The fork carriage of a 1,200 kg stacker is welded around one upright back member. Give x from its centre and z from the floor, forks down.

- Welded in front: two roller cheeks, x = 245 to 270, z = 100 to 690, and two chain lugs at x = 85, z = 250 to 275, each pulled up with 6.9 kN.
- Welded behind: two fork ears, x = 295 to 320, z = 480 to 635. Each is pulled backwards with 8.7 kN and down with 5.9 kN, by a shaft at z = 560, 84 mm behind the back member.
- Also behind: a level tube at z = 140, 610 long. The forks press it forwards with 8.7 kN each, at x = 245.
- Four 25 mm adjusting bushes for side rollers at x = 298.6, z = 213 and 668, to be a close fit.
- Two M5 cable clips: x = 233.5, z = 650 and x = 191.5, z = 200.
- 60 a year.

All the neighbours meet in one plane, so the frame is a single flat plate of S355, plasma-cut to 640 x 615 with R10 corners.

The ears lie outside the cheeks, and their pull bends the strip between. Measured from the cheek's face the lever is 37 mm: 8.7 kN x 37 / (155 x 19.05² / 6) = 34 MPa. That is for an even pull of 8.7 kN / 155 = 56 N/mm. The pull down, 84 mm behind the plate, also tilts the ear and adds 6 x 5.9 kN x 84 / 155² = 124 N/mm at its top, so the strip sees 34 x 180 / 56 = 109 MPa there, under a third of the steel's yield of 345 MPa. The 19.05 mm plate carries this easily, and gives the side rollers' bushes a long seat.

A window of 430 x 300, with R40 corners, takes out about 19 kg that the ram would otherwise lift. It stays 30 mm inside the cheeks and 35 mm above the chain lugs, so no weld runs into its edge.

The bush holes are reamed to 25 mm, because plasma leaves too rough an edge for a fit. The clip holes are tapped M5.

The part in FreeCAD (millimetres):

```python
"""Carriage frame."""

import FreeCAD as App
import Part
from FreeCAD import Vector

T_DECK = 19.05
P_CLIPS = {6: 11.5, 12: 13.5, 20: 15.5, 25: 17}
SIDES = (-1, 1)  # copy 1 is on the left, copy 2 on the right
MAST_X = 380
CHANNEL_W = 63.5
MAST_IN = MAST_X - CHANNEL_W
FRAME_X = 320
FRAME_Z = (85, 700)
FRAME_WINDOWS = [(-215, 215, 310, 610)]
SIDE_ROLLER = (35, 18)
STUD_Z = (215, 670)
ECCENTRIC_D = 25
ECCENTRIC_THROW = 2
STUD_X = MAST_IN - SIDE_ROLLER[0] / 2 - 0.4
LOOP_X = 222
CARRIAGE_CLIPS = [(6, LOOP_X, 650), (6, 180, 200)]


def rect(u0, u1, v0, v1, radius):
    """A rounded rectangle by its edges, through the plate thickness."""
    box = Part.makeBox(u1 - u0, T_DECK, v1 - v0, Vector(u0, 0, v0))
    corners = [e for e in box.Edges if e.BoundBox.YLength > T_DECK / 2]
    return box.makeFillet(radius, corners)


def holes(d, *points):
    """Round holes through the plate thickness."""
    return [Part.makeCylinder(d / 2, T_DECK, Vector(x, 0, z), Vector(0, 1, 0)) for x, z in points]


def both(x, *rest):
    return [(s * x, *rest) for s in SIDES]


def clip_holes(clips):
    return [(x + P_CLIPS[d], z) for d, x, z in clips]


frame = rect(-FRAME_X, FRAME_X, *FRAME_Z, 10)
cuts = [rect(*window, 40) for window in FRAME_WINDOWS]
cuts += holes(ECCENTRIC_D, *[p for z in STUD_Z for p in both(STUD_X, z - ECCENTRIC_THROW)])
cuts += holes(5, *clip_holes(CARRIAGE_CLIPS))
frame = frame.cut(cuts)

result = frame
Part.show(result)
```
